This part closes the middle of a quadcopter's frame from above and holds the control boards. Datum: midway between the front motors, x across, y to the rear.

Four arm roots, 6 mm thick, lie under it on a lower plate. M3 screws come up through each root. The outer ones, at (±32.3, 8.1) and (±28.4, 88.4), must end in this part. The inner ones, at (±14.8, 9.3) and (±16.4, 76.4), go on into posts that stand on it.

The boards need four upright M3 screws on a 30.5 mm square centred at y = 47, with a spare 20 mm square for smaller boards. A capacitor is bonded at y = 7 and a receiver at y = 86. A transmitter case begins at y = 96.

Each motor pulls up with 25 N, as far as 148 mm from the centreline, so the part sees twist between front and rear. Keep it light. We need 2,000 a year.

Twist between the front and rear arms governs, so the plate has no through window. It is 3 mm 6061-T6, routed from sheet in one set-up and anodised: stiff, light, and soft enough to take press nuts.

Eight 4.2 mm holes take M3 press nuts, four for the outer arm screws and four for the board screws. Nobody then has to hold a nut inside the frame. The inner arm screws and the spare 20 mm pattern get 3.2 mm clearance holes.

The outline follows the screws, with 6.2 mm radii round the outer ones, and draws in to 42 mm between the arms. It ends at y = 95, just short of the transmitter.

To save mass, one pocket is cut 2 mm deep from below, between the arm roots, leaving a 1 mm floor. The rails on both sides, 11 to 14 mm wide, keep the full 3 mm, because they hold the nuts and carry most of the twist.

CAD program (build123d, mm):

```python
"""Clamp plate. It takes the twist between the front and rear arms, so it has no window."""

import math
from build123d import *

FRONT_X, REAR_X, ROW = 148, 126, 186
FRONT_SWEEP, REAR_SWEEP = -4, 45  # heading of the right arms, from root to motor
M3_CLEAR = 3.2
NUT_HOLE = 4.2
PLATE_T = 3
ROOT_R = 7
FRONT_SCREWS, REAR_SCREWS = (116, 133.5), (138, 155)  # outer and inner screw, from the motor
STACK_Y, STACK_PITCH, MINI_PITCH = 47, 30.5, 20  # 30.5 and 20 mm board patterns
RECEIVER_Y = 86
POCKET_FLOOR = 1
POCKET_R = 2.5
ROOT_LAND = 6


def polar(radius, angle, about=(0, 0)):
    return about[0] + radius * math.cos(math.radians(angle)), about[1] + radius * math.sin(math.radians(angle))


def both_sides(*points):
    return [(side * x, y) for x, y in points for side in (-1, 1)]


def square(pitch, y=0):
    return both_sides((pitch / 2, y - pitch / 2), (pitch / 2, y + pitch / 2))


FRONT_OUTER, FRONT_INNER = (polar(-s, FRONT_SWEEP, (FRONT_X, 0)) for s in FRONT_SCREWS)
REAR_OUTER, REAR_INNER = (polar(-s, REAR_SWEEP, (REAR_X, ROW)) for s in REAR_SCREWS)
SHORT_POSTS = both_sides(FRONT_INNER, REAR_INNER)
ARM_NUTS = both_sides(FRONT_OUTER, REAR_OUTER)
STACK_HOLES = square(STACK_PITCH, STACK_Y)


def outline(circles):
    """The face inside a belt that runs anticlockwise round circles (x, y, radius); a negative radius is a hollow."""
    normals, edges = [], []
    for (x0, y0, r0), (x1, y1, r1) in zip(circles, circles[1:] + circles[:1]):
        normals.append(math.degrees(math.atan2(y1 - y0, x1 - x0) - math.acos((r0 - r1) / math.hypot(x1 - x0, y1 - y0))))
    for k, (x, y, r) in enumerate(circles):
        come, go, (*centre, next_r) = normals[k - 1], normals[k], circles[(k + 1) % len(circles)]
        turn = (go - come) % 360 if r > 0 else -((come - go) % 360)
        edges.append(Edge.make_three_point_arc(*(polar(r, come + turn * f, (x, y)) for f in (0, 0.5, 1))))
        edges.append(Edge.make_line(polar(r, go, (x, y)), polar(next_r, go, centre)))
    return Face(Wire(edges))


def symmetric(right):
    """An outline from its right half, listed from front to rear."""
    return outline(right + [(-x, y, r) for x, y, r in reversed(right) if x])


def corners(*points):
    return [(x, y, POCKET_R) for x, y in points]


def clamp_pocket():
    """One between the arms' roots; the rails beside it take the twist, and keep their full thickness"""
    spare_lands = [(x, y, -M3_CLEAR) for x, y in square(MINI_PITCH, STACK_Y) if x > 0]
    with BuildSketch() as plan:
        add(symmetric([*corners((6, 2), (6.5, 24)), *spare_lands, *corners((7.5, 70)), (*REAR_INNER, -ROOT_LAND), *corners((18.5, 90.5))]))
    return plan.sketch


edge = [(*FRONT_OUTER, ROOT_R - 0.8), (33, 28, -12), (33, 67, -12), (*REAR_OUTER, ROOT_R - 0.8), (17, 100.5, -6), (7, RECEIVER_Y + 6, 3)]
with BuildPart() as part:
    extrude(symmetric([(6, 1, 3), (14, -5, -6)] + edge), PLATE_T)
    extrude(clamp_pocket(), PLATE_T - POCKET_FLOOR, mode=Mode.SUBTRACT)
    with Locations(*ARM_NUTS, *STACK_HOLES):
        Hole(NUT_HOLE / 2)
    with Locations(*SHORT_POSTS, *square(MINI_PITCH, STACK_Y)):
        Hole(M3_CLEAR / 2)

result = part.part
```
